- Front end of a small electric aircraft's body. It holds the propeller motor and admits its cooling air.
- Datum: x left, y aft from the spinner's tip, z up from the skids, in mm.
- Motor plate: a disc 42 across and 3 thick. Its rear face is centred at (0, 48, 102), and its axis points forward and 2° down.
- Motor: 35 across, reaching 48 behind that face. Its outer can turns.
- Spinner: 45 across, its rear rim 6.5 ahead of the same face.
- Body shell: 1 thick, starting at y = 115, where it is 100 wide and reaches from z = 51 to 143. It widens aft. Its two halves meet in a seam at x = 0 and close round the rear of this part from left and right. The first frame's front face is at y = 130.
- Three 3.6 mm motor leads run aft on the left of the can.
- Thrust 22 N forward, torque 0.45 N·m; wet grass on landing.
- 120 a year.

Thrust pulls the motor plate forward, so the plate should bear on a shoulder and not hang on glue. I put a 2 mm thick lip ahead of it, with a 37 mm opening. The plate enters a 42.2 mm recess from behind. The front face stops 1.5 mm short of the spinner.

The cowl changes from a round nose to the body's section and has an inner wall, so I print it in PA12. At 120 a year a mould would not pay. Walls are 1 mm, thicker round the motor plate and where the rear spigot begins.

At the rear a spigot reaches 15 mm into the body shell, up to the first frame, and gives a long bond. A 0.8 mm wall at x = 21.4 stands 3.9 mm clear of the turning can and keeps the leads away from it. Three slots in the belly, each 36 × 5 mm, let cooling air in from below, where rain does not fall straight in.

CAD program (CadQuery, mm):

```python
"""Nose cowl."""

import math
import cadquery as cq

SIDES = (1, -1)  # left, right
PLAY = 0.2
BOND = 0.15
POD_ROWS = [(40, 22, 80, 124, 2.0), (115, 50, 51, 143, 2.5), (220, 69, 28, 155, 3.0), (330, 75, 20, 162, 3.3), (440, 75, 19, 165, 3.4),
            (550, 70, 22, 160, 3.2), (680, 58, 44, 149, 2.8), (810, 51, 63, 143, 2.5), (920, 48, 72, 142, 2.4), (1020, 40, 82, 140, 2.2)]
WALL, THIN, SEAM_DRAFT = 1.0, 0.8, 0.06
INSIDE = WALL + BOND
COWL_END = 115
LAP = 15
SEAM = 0.3
INLET_Y = 86
VENT_LONG = 36
VENT_WIDE = 5
VENT_PITCH = 9
NOSE_FRAME_Y = COWL_END + LAP
MOTOR_FACE = (0, 48, 102)
DOWN_THRUST = 2
BULKHEAD_D = 42
BULKHEAD_THICK = 3
GUARD_X, GUARD_ENDS = 21.4, (60, 104)  # wall between the phase leads and the turning can


def sin(degrees):
    return math.sin(math.radians(degrees))


def cos(degrees):
    return math.cos(math.radians(degrees))


def block(xs, ys, zs):
    """A box between two values on each axis."""
    size = [b - a for a, b in (xs, ys, zs)]
    return cq.Workplane("XY").box(*size, centered=False).translate((xs[0], ys[0], zs[0]))


THRUST = cq.Plane(MOTOR_FACE, (1, 0, 0), (0, -cos(DOWN_THRUST), -sin(DOWN_THRUST)))


def pod_outline(y, half, low, high, power, inset):
    """One section of the pod; both halves lean in from the seam for their draft."""
    middle, half, tall = (low + high) / 2, half - inset, (high - low) / 2 - inset
    turns = range(-90, 91, 15)
    reach = [(abs(cos(a)) ** power + abs(sin(a)) ** power) ** (-1 / power) for a in turns]
    flank = [(half * r * cos(a), middle + tall * r * sin(a) * (1 - SEAM_DRAFT * r * cos(a))) for r, a in zip(reach, turns)]
    return cq.Wire.assembleEdges(
        [cq.Edge.makeSpline([cq.Vector(side * x, y, z) for x, z in flank], parameters=list(range(len(flank)))) for side in SIDES]
    )


def pod_body(inset):
    return cq.Workplane(obj=cq.Solid.makeLoft([pod_outline(*row, inset) for row in POD_ROWS]))


def pod_length(inset, start, end):
    return pod_body(inset).intersect(block((-100, 100), (start, end), (-10, 200)))


cowl = (
    pod_length(0, 0, COWL_END - SEAM)
    .union(pod_length(INSIDE, COWL_END - 3, NOSE_FRAME_Y))
    .cut(pod_length(WALL, MOTOR_FACE[1] + 2, COWL_END - 4))
    .cut(pod_length(INSIDE + WALL, COWL_END - 8, NOSE_FRAME_Y + 1))
    .union(pod_body(WALL / 2).intersect(block((GUARD_X, GUARD_X + THIN), GUARD_ENDS, (0, 200))))
)

# square the front off to the thrust line
cowl = cowl.cut(cq.Workplane(THRUST).workplane(offset=BULKHEAD_THICK + 2).rect(300, 300).extrude(20))

# thrust pulls the bulkhead against this lip
lip = cq.Workplane(THRUST).workplane(offset=BULKHEAD_THICK)
cowl = cowl.cut(lip.circle((BULKHEAD_D + PLAY) / 2).extrude(-10))
cowl = cowl.cut(lip.circle(BULKHEAD_D / 2 - 2.5).extrude(5, both=True))

# cooling inlets
inlets = (
    cq.Workplane("XY", origin=(0, INLET_Y, 0))
    .rarray(VENT_PITCH, 1, 3, 1)
    .slot2D(VENT_LONG, VENT_WIDE, 90)
    .extrude(MOTOR_FACE[2])
)
cowl = cowl.cut(inlets)

result = cowl
```
